We need the gear that drives one wheel axle of a pipe crawler, 1,800 a year. It runs in a greased, closed gear case.

Take the axle's shoulder as zero, outward positive:
- Axle seat: 15 mm, k6, with a 5 x 5 x 12 key from 0.5 to 12.5.
- A 6002 ball bearing starts at 12.5. Its inner ring is 20.4 mm across outside and must be held against the gear; its outer ring, 32 mm across, stands still.
- Mating gears: 20 teeth, module 1.5, 20 degrees, axes 33 mm away. One kind has teeth from -1 to 7.5, the other from 1.5 to 8.
- Case: floor at -2, side walls 20.3 mm from the axis, cover at 8.5 with a 32 mm bore beyond it.

Worst load is 18 N m, when one wheel takes all its side's torque.

The centre distance fixes the tooth count: 2 x 33 / 1.5 - 20 = 24. The tips then reach 19.5 mm and clear the case wall by 0.8.

At 18 N m the tooth force is 18 / 0.018 = 1,000 N. The narrower mating gear shares only 6.5 mm of face, so the root sees 1,000 / (6.5 x 1.5 x 0.337) = 304 MPa. That calls for case-hardened 16MnCr5, turned, broached and hobbed, with the bore ground after hardening.

The teeth are 8 mm wide. A 26 mm hub carries the bore on to 12.5 mm, so the whole key is used: 2,400 N over 7 x 2 mm is 171 MPa. The hub's last 0.5 mm steps down to 20.4 mm, so it touches the bearing's inner ring and never rubs the outer one. The keyway's corners lie 10.11 mm from the axis, so a closed step would keep only 0.09 mm of wall there, which would harden right through and could break off into the bearing. Before hardening, the keyway is therefore milled open outward through the step, 5 mm wide and 0.5 mm deep; the ring still bears on the rest.

CAD program (CadQuery, mm):

```python
"""Axle gear. The axle's shoulder, the brief's zero, lies at z = 33.5; outward is +z."""

import math
import cadquery as cq

HULL_Y = 42
MODULE = 1.5
AXLE_TEETH = 24


def polar(r, angle):
    return r * math.cos(math.radians(angle)), r * math.sin(math.radians(angle))


def gear_outline(plane, module, teeth):
    """Involute teeth of 20 degrees, one of them on +x, with 0.06 modules of backlash each."""
    pitch = module * teeth / 2
    base, root, tip = pitch * math.cos(math.radians(20)), pitch - 1.25 * module, pitch + module

    def roll(r):
        angle = math.acos(min(base / r, 1))
        return math.tan(angle) - angle

    def half(r):
        return math.degrees((math.pi / 2 - 0.06) / teeth + roll(pitch) - roll(r))

    def at(k, r, side):
        return polar(r, k * 360 / teeth + side * half(r))

    low = max(base, root)
    wire = plane.moveTo(*at(0, root, -1))
    for k in range(teeth):
        if low > root:
            wire = wire.lineTo(*at(k, low, -1))
        wire = (
            wire.threePointArc(at(k, pitch, -1), at(k, tip, -1))
            .threePointArc(at(k, tip, 0), at(k, tip, 1))
            .threePointArc(at(k, pitch, 1), at(k, low, 1))
        )
        if low > root:
            wire = wire.lineTo(*at(k, root, 1))
        wire = wire.threePointArc(at(k + 0.5, root, 0), at(k + 1, root, -1))
    return wire.close()


def make_axle_gear():
    gear = gear_outline(cq.Workplane("XY", origin=(0, 0, 33.5)), MODULE, AXLE_TEETH).extrude(HULL_Y - 0.5 - 33.5)
    hub = (
        cq.Workplane("XZ")
        .polyline([(0, HULL_Y - 0.5), (13, HULL_Y - 0.5), (13, 45.5), (10.2, 45.5), (10.2, 46), (0, 46)])
        .close()
        .revolve(360, (0, 0, 0), (0, 1, 0))
    )
    # Bored seat with a lead-in
    d, lead = 15.03, 0.4
    seat = (
        cq.Workplane("XZ")
        .polyline([(0, 33.5), (d / 2 + lead, 33.5), (d / 2, 33.5 + lead), (d / 2, 46), (0, 46)])
        .close()
        .revolve(360, (0, 0, 0), (0, 1, 0))
    )
    keyway = cq.Workplane("XY", origin=(0, 0, 33.5)).box(
        15 / 2 + 0.4 * 5 + 0.3, 5, 12.5, centered=(False, True, False)
    )
    # opens the keyway through the end step, which would keep a skin of only 0.09
    opening = cq.Workplane("XY", origin=(0, 0, 45.5)).box(11, 5, 0.5, centered=(False, True, False))
    return gear.union(hub).cut(seat).cut(keyway).cut(opening)


result = make_axle_gear()
```
